This part hangs under a quadcopter's floor and carries the damped camera mount. One per aircraft, 120 a year.

Datum: aircraft centre, floor's underside; mm, x sideways.
- Floor: 3.4 holes at (±45.5, ±55.5), with screws from above.
- Mount's lower plate: 2 thick, underside 69.5 below the floor, with 3.4 holes at the same four positions. Its corners, which hold them, fill a rectangle of 97.6 x 117.6 with 5 radii. A second plate floats with its underside 56.5 below the floor.
- Both plates have a lobe on each of the four sides, reaching 61 from the centre. A lobe is 44 wide at its tip and widens by 1 each side for every 1 inward. The floating one must move freely.
- A cable housing, 54 in diameter, stands on the upper plate and is 24 high.
- Leg mounts begin at x = ±69.
- Load: a 1.5 kg payload in a 3 g landing, 45 N. Outdoor use.

Four screw positions above and the same four below suggest four posts, and 45 N is only 11 N on each. What the posts need is to be tied together so that the camera doesn't sway. I join them with a thin skin into a rectangular tube, 102 x 122 mm, with 7 mm corner radii and 2 mm walls.

The plates' lobes have to pass through that skin. Windows open at the bottom let them: 58 mm wide in the ends and 84 mm in the sides, where the lobes are up to 68 mm wide. Their upper corners are cut at 45 degrees, which leaves the skin deep at the posts.

Sintered PA12 makes posts and skin as one light piece. The posts are 8 mm thick and stop 2 mm short of the bottom, so the lower plate lies inside the skin, flush with its edge. Each post has a brass M3 insert at both ends, since screws here come out for service and would wear a thread in nylon.

The part in CadQuery (millimetres):

```python
"""Cage. Z counts up from its lower edge, 69.5 below the floor's underside."""

import cadquery as cq

INSERT_D = 4
INSERT_HOLE = 5.5
FLOOR_Z = 328.5
FLOOR_T = 2
BELLY_Z = FLOOR_Z - FLOOR_T
WALL = 2
CAGE_W, CAGE_L, CAGE_Z, CAGE_CORNER, CAGE_POST = 102, 122, 257, 7, (45.5, 55.5)
CAGE_WINDOWS = ((58, 42), (84, 45))  # width and height in the ends, and in the sides
DAMPER_PLATE_T = 2


def quartered(x, y):
    return [(x, y), (-x, y), (-x, -y), (x, -y)]


def rounded_block(width, length, corner, height):
    return cq.Workplane("XY").rect(width, length).extrude(height).edges("|Z").fillet(corner)


height = BELLY_Z - CAGE_Z
part = rounded_block(CAGE_W, CAGE_L, CAGE_CORNER, height).cut(
    rounded_block(CAGE_W - 2 * WALL, CAGE_L - 2 * WALL, CAGE_CORNER - WALL, height)
)

for plane, (width, top) in zip(("XZ", "YZ"), CAGE_WINDOWS):
    w = width / 2
    window = (
        cq.Workplane(plane)
        .polyline([(-w, 0), (w, 0), (w, top - 10), (w - 10, top), (10 - w, top), (-w, top - 10)])
        .close()
        .extrude(CAGE_L, both=True)
    )
    part = part.cut(window)

posts = quartered(*CAGE_POST)
lower = cq.Workplane("XY", origin=(0, 0, DAMPER_PLATE_T)).pushPoints(posts)
upper = cq.Workplane("XY", origin=(0, 0, height)).pushPoints(posts)

part = part.union(lower.circle(8 / 2).extrude(height - DAMPER_PLATE_T))
part = part.cut(upper.circle(INSERT_D / 2).extrude(-7))
part = part.cut(
    cq.Workplane("XY", origin=(0, 0, DAMPER_PLATE_T))
    .pushPoints(posts)
    .circle(INSERT_D / 2)
    .extrude(INSERT_HOLE)
)

result = part
```
